- Part of a robot arm's turret: the upright that holds the output of the shoulder's reducer. Its partner on the far side only guides, so this one takes all the torque, 176 N m at peak.
- Datum: the shoulder's axis, on the plate's inner face; x up, y forward.
- Reducer output against that face: twelve M4 threads on a 57 mm circle from 0°, and four 4 mm dowels on the same circle from 15°, standing 4 mm proud. It is a bought unit, and the circle's diameter may be slightly off. Its input shaft, 35 mm across, spins 1 mm proud of the output.
- Turret base: the end of a 12 mm plate, 84 mm wide, centred on x = −88. It has M5 threads at y = 0 and ±19, and 6 mm dowels at y = ±34.
- A fixed deck passes 5 mm below the base.
- Dusty. A bought rubber cap for a 38 mm hole is pushed in from the outer face, 3.5 mm deep, and shuts the opening over the shaft.
- One a year.

Torque comes in at one circle and leaves through one edge, all in a plane, so this is a laser-cut plate of 6 mm 6061-T6.

The dowels carry the torque, not screw friction. At the reducer each takes 176 / 0.0285 / 4 = 1,540 N, which is 96 MPa on the 4 × 4 mm that reach into the plate. Their holes are milled as radial slots, 4.05 mm wide: the flanks take the torque, and the length takes up an error in the circle's diameter. At the base the pair takes 176 / 0.068 = 2,590 N each, or 72 MPa. One dowel sits in a reamed hole, the other in a slot along y, so their spacing can't bind.

A 38 mm opening clears the spinning shaft and takes the rubber cap that keeps the dust out; the cap ends 1.5 mm short of the shaft. The plate is 84 mm wide, like the base, and ends 3 mm below it, clear of the deck. A window of 58 × 26 mm saves weight. The two legs beside it, 13 × 6 mm, see about 37 MPa at their outer edges at peak.

CAD program (FreeCAD, mm):

```python
"""Drive fork."""

import math
import FreeCAD as App
import Part
from FreeCAD import Vector

FORK_T = 6
FORK_R = 42
BASE_DROP = 82
BASE_T = 12
SIZE_25 = {"out_pcd": 57, "out_n": 12, "pins": 4, "pin_at": 15}
SHOULDER_HOLE = 38
CLEAR = {3: 3.4, 4: 4.5, 5: 5.5, 6: 6.6}
DOWEL_SLOT, FORK_SLOT, SLOT_TRAVEL = 4.05, 6.05, 1  # milled slots: their flanks carry torque, their length takes up the scatter of the dowels' spacing


def polar(r, angle):
    return r * math.cos(math.radians(angle)), r * math.sin(math.radians(angle))


def circle_of(pcd, count, z=0, start=0):
    """Points of a bolt circle at height z."""
    return [Vector(*polar(pcd / 2, start + 360 * k / count), z) for k in range(count)]


def bars(pairs, width):
    """Outlines of round-ended bars."""
    wires = []
    for a, b in pairs:
        along = (b - a).normalize() * (width / 2)
        side = Vector(-along.y, along.x, 0)
        wires.append(Part.Wire([
            Part.LineSegment(a - side, b - side).toShape(),
            Part.Arc(b - side, b + along, b + side).toShape(),
            Part.LineSegment(b + side, a + side).toShape(),
            Part.Arc(a + side, a - along, a - side).toShape(),
        ]))
    return wires


def discs(spots, d):
    return [Part.Wire([Part.makeCircle(d / 2, p)]) for p in spots]


def slots(spots, d, travel):
    """Outlines of holes that are drawn out along y."""
    half = Vector(0, travel / 2, 0)
    return bars([(p - half, p + half) for p in spots], d)


def radial_slots(spots, width):
    """Outlines of slots that point away from the middle of their bolt circle."""
    pairs = []
    for p in spots:
        half = Vector(p.x, p.y, 0).normalize() * (SLOT_TRAVEL / 2)
        pairs.append((p - half, p + half))
    return bars(pairs, width)


def output_dowels(g, z=0):
    return circle_of(g["out_pcd"], g["pins"], z, g["pin_at"])


def output_screws(g, z=0):
    return [p for p in circle_of(g["out_pcd"], g["out_n"], z) if all(p.distanceToPoint(q) > 1 for q in output_dowels(g, z))]


def plate_outline():
    """Round head and square base, with rounded corners at the base."""
    left = -(BASE_DROP + BASE_T + 3)
    r = 3
    k = r * (1 - math.sqrt(0.5))
    return Part.Wire([
        Part.Arc(Vector(0, -FORK_R, 0), Vector(FORK_R, 0, 0), Vector(0, FORK_R, 0)).toShape(),
        Part.LineSegment(Vector(0, FORK_R, 0), Vector(left + r, FORK_R, 0)).toShape(),
        Part.Arc(Vector(left + r, FORK_R, 0), Vector(left + k, FORK_R - k, 0), Vector(left, FORK_R - r, 0)).toShape(),
        Part.LineSegment(Vector(left, FORK_R - r, 0), Vector(left, -FORK_R + r, 0)).toShape(),
        Part.Arc(Vector(left, -FORK_R + r, 0), Vector(left + k, -FORK_R + k, 0), Vector(left + r, -FORK_R, 0)).toShape(),
        Part.LineSegment(Vector(left + r, -FORK_R, 0), Vector(0, -FORK_R, 0)).toShape(),
    ])


FORK_SCREWS = [Vector(-BASE_DROP - BASE_T / 2, y, 0) for y in (-19, 0, 19)]
FORK_DOWELS = [Vector(-BASE_DROP - BASE_T / 2, y, 0) for y in (-34, 34)]  # they carry the shoulder's torque, and hold the two forks in line: one in a hole, one in a slot
driven = True

holes = bars([(Vector(-60, -16, 0), Vector(-60, 16, 0))], 26)
holes += discs(FORK_SCREWS, CLEAR[5])
holes += discs(FORK_DOWELS[:1], 6.02)
holes += slots(FORK_DOWELS[1:], FORK_SLOT, SLOT_TRAVEL)
holes += discs([Vector(0, 0, 0)], SHOULDER_HOLE if driven else 23)
if driven:
    holes += discs(output_screws(SIZE_25), CLEAR[4])
    holes += radial_slots(output_dowels(SIZE_25), DOWEL_SLOT)

plate = Part.makeFace([plate_outline()] + holes, "Part::FaceMakerBullseye")
fork = plate.extrude(Vector(0, 0, FORK_T))

result = fork
Part.show(result)
```
